A pump lever's pivot has to rock a little so that the plunger can run straight. Two equal parts, one on each side, tie that pivot to a lug on the base.

- Both pins are 8 mm, greased, 77.2 mm apart.
- The two parts stand 19 mm apart inside; the pins leave 27.2 mm between head and split pin.
- Together they carry a pull of up to 8.4 kN at each stroke, and rock about 3 degrees.
- Room: 12 mm to either side of the line between the pins, and 11 mm beyond the upper pin's centre, where the lever's socket swings past.
- Outdoors, painted.
- Quantity: 40,000 a year.

The load is a straight pull, so a flat strip does it. S355 plate, pierced and blanked in a press tool, needs no machining at 40,000 a year.

The pins leave 27.2 mm and the parts stand 19 mm apart, so each can be 4 mm thick with 0.2 mm to spare for turning. The width is 18 mm. Beside an 8.2 mm hole that leaves 9.8 × 4 = 39 mm², and half the pull, 4.2 kN, stresses it to 107 MPa. The pin bears on the hole with 131 MPa. Both are far below the 355 MPa yield.

The ends are half round, 9 mm in radius about each pin. They therefore stay within the 11 mm below the socket at every angle. The shape is the same both ways round and on both faces, so either part fits either side.

The part in CadQuery (millimetres):

```python
"""Link."""

import cadquery as cq

PUMP_X = 75
BASE_PIN_Y, BASE_PIN_Z = 25, 29
PLUNGER_PIN_Z = 100
PIN_HOLE = 8.2
ARM_Y, ARM_Z = 22, 5  # link pin from plunger pin, in the yoke
LINK_W, LINK_T = 18, 4
DROOP = 3
SOCKET = cq.Location((PUMP_X, 0, PLUNGER_PIN_Z), (1, 0, 0), DROOP)
TOP_PIN = cq.Vector(*(SOCKET * cq.Location((0, ARM_Y, ARM_Z))).toTuple()[0])
BASE_PIN = cq.Vector(PUMP_X, BASE_PIN_Y, BASE_PIN_Z)
LINK_L = (TOP_PIN - BASE_PIN).Length

link = (
    cq.Workplane("XY")
    .slot2D(LINK_L + LINK_W, LINK_W)
    .pushPoints([(-LINK_L / 2, 0), (LINK_L / 2, 0)])
    .circle(PIN_HOLE / 2)
    .extrude(LINK_T)
)

result = link
```
